- What it does: lets two fingers pull down a sprung lock pin, to free a drone's folding arm.
- Datum: the pin's axis, at the shoulder where its 4 mm stem steps down to an M3 thread that ends 6 mm lower.
- A flat metal face lies 2.5 mm above the datum, square to the axis. The stem comes out of it. That is with the arm locked open; with the arm locked folded, the pin rests 1.5 mm higher and leaves 1 mm.
- The end of the arm's 8 mm hinge pin stands 3 mm out of that face, 14 mm from the datum axis.
- Pull: about 6 N at rest and 14 N after 5.5 mm of travel with the arm locked open; about 4 N at rest and 14 N after 7 mm with it locked folded.
- Nothing limits the room below.
- Rain, dust and knocks on stony ground.
- 400 a year.

Fingers need an edge to pull on and room above it. The rim is 14 mm across and 4 mm thick, on a 7 mm neck. The neck is 6 mm long and then flares out over 2 mm, so there are 8.5 mm between the fixed face and the start of the flare with the arm open, and 7 mm with it folded. With 14 N at most, that is enough for two fingertips, one on either side of the line from knob to hinge pin.

The top of the neck seats on the stem's shoulder. The M3 thread runs right through the 12 mm length, so it is tapped without a blind end, and it engages all the thread the pin offers.

Everything is round about one axis, so the knob is turned and tapped in one chucking from 6061 bar. The load is small, and a stronger alloy would bring nothing. The rim's lower edge is broken by 0.4 mm, and black anodising resists wear and weather.

The part in build123d (millimetres):

```python
"""Latch knob."""

from build123d import *

EDGE = 0.4  # broken edge
KNOB_D, KNOB_NECK, KNOB_H, KNOB_RIM = 14, 7, 12, 4


def section(*points):
    """The half section (r, z) of a turned piece."""
    with BuildSketch(Plane.XZ) as half:
        Polygon(*points, align=None)
    return half.sketch


r, neck = KNOB_D / 2, KNOB_NECK / 2
half = section((1.5, 0), (neck, 0), (neck, KNOB_RIM + 2 - KNOB_H), (r, KNOB_RIM - KNOB_H), (r, EDGE - KNOB_H), (r - EDGE, -KNOB_H), (1.5, -KNOB_H))
with BuildPart() as knob:
    revolve(half, Axis.Z)

result = knob.part
```
